This wheel turns a cloth ring against a window and lets suction air through its middle. Datum: the turning axis, z from the glass.
- Steel hub: 11.4 mm, z 10.8 to 20; twelve keys, 1.6 mm wide, to radius 6.9, up to z 18.2. A screw with a 7.5 mm head enters it from below.
- Cloth ring: bore radius 53.6; ledge at z 6 from radius 48, to be shut against air. Six pointed keys, 2 mm wide, 60° apart, stand on the ledge from radius 50.5 outward, tips at z 11.8. Six barbs reach in to radius 52.75; their 45° undersides cross radius 53.5 at z 17.65. The ring must go on at any angle.
- Cloth: upper face z 4; must not block the air.
- Fixed air port: radius 18 to 20, ends at z 17. Its seal lip rubs at radius 25 on a face at z 14.

Torque 2.2 N·m at worst, 30 rpm, 3 kPa suction, wet. A hand may lean on the window cleaning robot that the wheel carries, and so press the hub toward the glass. 100,000 yearly.

Torque goes in at the hub and out at the rim, with air passing between them, so the middle must be open yet stiff. The wheel is injection moulded in ABS round the steel hub, whose keys it grips.

Six spokes, 3 mm wide and 9 mm deep, cross the air windows. At 2.2 N·m each carries 29 N and bends at 29 x 4.25 / 13.5 = 9 MPa. Their depth is for the leaning hand, taken here as 200 N on one wheel. The ring bears it at radius 48.9, 40.4 mm out from the boss, so each spoke bends there at 200 / 6 x 40.4 / 40.5 = 33 MPa, not counting the disc's help; ABS yields at about 40. The windows leave about 520 mm² for air.

Beyond them a 2 mm disc gives the lip its flat face at z 14. Spokes and low ribs under the disc keep the cloth away from it. A thin skirt at radius 48.9 stands on the ring's ledge and shuts off the air; suction presses it down.

The rim has 48 slots, 2.4 mm wide, between pointed teeth. With a slot every 7.5°, the ring's pointed keys slide into the nearest ones. The rim's top edge, radius 53.5 at z 17.6, is what the barbs catch.

The part in build123d (millimetres):

```python
"""Wheel."""

import functools
import math
from build123d import *

DRAFT = 0.6  # degrees, on ribs, bosses and seats
WALL = 1.8
RIB = 1.3
WALL_R, RIB_R = 1, 0.75  # inside corners of the mouldings: between walls, and at the roots of ribs, blades and thin walls
LEDGE_Z = 6
CLIPS = 6
SKIRT_R, GROOVE_R = 48.9, 0.5  # the wheel's skirt shuts the vacuum off on the ring's ledge; the corners of the groove between it and the rim
KEY_W = 2
RIM_SLOTS = 48
RIM_RAMP = 2.8
WHEEL_R, WHEEL_TOP, WHEEL_DISC_Z, WHEEL_EYE_R, WHEEL_RIB_Z, WHEEL_BOSS_D = 53.5, 17.6, 12, 17, 8, 17
HUB_D = 11.4
HUB_Z = (10.8, 18.2, 20)
HUB_KEYS = 12
HUB_KEY_W = 1.6
HUB_KEY_R = 6.9
SPOKE_Z = (7, 16)  # deep enough for a hand that leans on the robot
SPOKE_W, SPOKE_END_W, SPOKE_TAPER_R = 3, 2, 23  # wide where they carry the torque between the air windows, slimmer under the disc
UP = (Align.CENTER, Align.CENTER, Align.MIN)


def slope(degrees):
    return math.tan(math.radians(degrees))


def boss(spots, d, root, tip, mode=Mode.ADD, draft=DRAFT):
    """Round bosses or cored holes along z, d across at the tip and wider at the root."""
    wide = d / 2 + abs(tip - root) * slope(draft)
    with Locations(*[(x, y, min(root, tip)) for x, y in spots]):
        Cone(*((wide, d / 2) if tip > root else (d / 2, wide)), abs(tip - root), align=UP, mode=mode)


def bore(spots, d, z0, z1, mode=Mode.SUBTRACT):
    """Straight holes or pins along z."""
    with Locations(*[(x, y, min(z0, z1)) for x, y in spots]):
        Cylinder(d / 2, abs(z1 - z0), align=UP, mode=mode)


def drafted(sketch, root, tip, mode=Mode.ADD, draft=DRAFT):
    """The sketch, lying at z = root, extruded to z = tip and narrowing on its way."""
    faces = [Pos(0, 0, root) * (f if f.normal_at().Z * (tip - root) > 0 else -f) for f in sketch.faces()]
    extrude(faces, abs(tip - root), taper=draft, mode=mode)


def inside_corners(part, z=None):
    """The part's sharp hollow edges, or those of them that lie at height z."""
    sides = {}
    for face in part.faces():
        for edge in face.edges():
            if z is None or all(abs((edge @ t).Z - z) < 0.01 for t in (0, 0.5, 1)):
                sides.setdefault(edge, []).append(face)
    turn = lambda edge, a, b: a.normal_at(edge @ 0.5).cross(b.normal_at(edge @ 0.5)).dot(edge % 0.5)
    return ShapeList(edge for edge, faces in sides.items() if len(faces) == 2 and turn(edge, *faces) < -0.5)


def spokes(r0, r1, width, count, start=0):
    """A sketch of radial ribs."""
    with BuildSketch() as s:
        with PolarLocations((r0 + r1) / 2, count, start):
            Rectangle(r1 - r0, width)
    return s.sketch


def radial(outline, r0, r1, count, start, mode=Mode.ADD):
    """An outline of (along the rim, z), extruded outward from r0 to r1 at even angles."""
    with BuildPart(mode=Mode.PRIVATE) as one:
        with BuildSketch(Plane.YZ.offset(r0)):
            Polygon(*outline, align=None)
        extrude(amount=r1 - r0, dir=(1, 0, 0))
    with PolarLocations(0, count, start):
        add(one.part, mode=mode)


def hub_body():
    """The steel hub without its bore."""
    foot, key_top, top = HUB_Z
    with BuildPart() as p:
        bore([(0, 0)], HUB_D, foot, top, Mode.ADD)
        extrude(Pos(0, 0, foot) * spokes(HUB_D / 2 - 1, HUB_KEY_R, HUB_KEY_W, HUB_KEYS), key_top - foot)
    return p.part


def wheel_windows():
    """The air windows between boss, spokes and eye, with round corners."""
    with BuildSketch() as s:
        Circle(WHEEL_EYE_R)
        Circle(WHEEL_BOSS_D / 2, mode=Mode.SUBTRACT)
        add(spokes(0, WHEEL_EYE_R + 1, SPOKE_W, CLIPS), mode=Mode.SUBTRACT)
        fillet(s.vertices(), WALL_R)
    return s.sketch


@functools.cache
def make_wheel():
    disc_top, rim_low, boss_top = WHEEL_DISC_Z + 2, LEDGE_Z + 0.3, HUB_Z[2] - 0.4
    slot, pitch = KEY_W / 2 + 0.2, math.pi * (WHEEL_R - 0.5) / RIM_SLOTS
    mid, eye = WHEEL_DISC_Z + 1, WHEEL_EYE_R + WALL  # a low rim round the eye ties the spokes' tops together
    with BuildSketch() as arms:
        side = [(0, SPOKE_W / 2), (eye, SPOKE_W / 2), (SPOKE_TAPER_R, SPOKE_END_W / 2), (SKIRT_R, SPOKE_END_W / 2)]
        with PolarLocations(0, CLIPS):
            Polygon(*[(x, -y) for x, y in side], *side[::-1], align=None)
    with BuildPart() as p:
        with BuildSketch(Plane.XZ) as s:
            skirt = [(SKIRT_R - 0.73, WHEEL_DISC_Z), (SKIRT_R - 0.6, LEDGE_Z), (SKIRT_R + 0.6, LEDGE_Z), (SKIRT_R + 0.73, WHEEL_DISC_Z)]  # suction presses it on the ring's ledge
            Polygon((0, WHEEL_DISC_Z), *skirt, (WHEEL_R - 2.6, WHEEL_DISC_Z), (WHEEL_R - 2.5, rim_low), (WHEEL_R - 0.9, rim_low), (WHEEL_R, WHEEL_TOP),
                    (WHEEL_R - 1.9, WHEEL_TOP), (WHEEL_R - 2, disc_top), (eye, disc_top), (eye - 0.1, SPOKE_Z[1]), (0, SPOKE_Z[1]), align=None)
            for corner, radius in (((WHEEL_R - 2, disc_top), WALL_R), ((eye, disc_top), RIB_R), (skirt[-1], GROOVE_R), ((WHEEL_R - 2.6, WHEEL_DISC_Z), GROOVE_R)):
                fillet(s.vertices().sort_by_distance(corner)[0], radius)
        revolve(axis=Axis.Z)
        drafted(arms.sketch, mid, SPOKE_Z[0])
        drafted(spokes(WHEEL_EYE_R + 8, SKIRT_R, RIB, 2 * CLIPS, 15), mid, WHEEL_RIB_Z)  # keep the cloth off the disc
        fillet([e for e in inside_corners(p.part) if e.length > 3 or abs((e @ 0.5).Z - WHEEL_DISC_Z) < 0.01], RIB_R)
        boss([(0, 0)], WHEEL_BOSS_D + 3 * WALL_R, mid, SPOKE_Z[0])  # the windows cut it to size
        boss([(0, 0)], WHEEL_BOSS_D - 0.2, SPOKE_Z[1], boss_top)
        for end in (SPOKE_Z[0] - 1, SPOKE_Z[1]):
            drafted(wheel_windows(), mid, end, Mode.SUBTRACT, -DRAFT)
        boss([(0, 0)], HUB_D - 1, SPOKE_Z[0], HUB_Z[0], Mode.SUBTRACT)
        add(hub_body(), mode=Mode.SUBTRACT)
        half = [(pitch, rim_low - 0.1), (pitch, rim_low), (slot + 0.04, rim_low + RIM_RAMP), (slot, WHEEL_DISC_Z)]
        radial(half + [(-y, z) for y, z in half[::-1]], WHEEL_R - 3.2, WHEEL_R + 1, RIM_SLOTS, 0, Mode.SUBTRACT)
    return p.part


result = make_wheel()
```
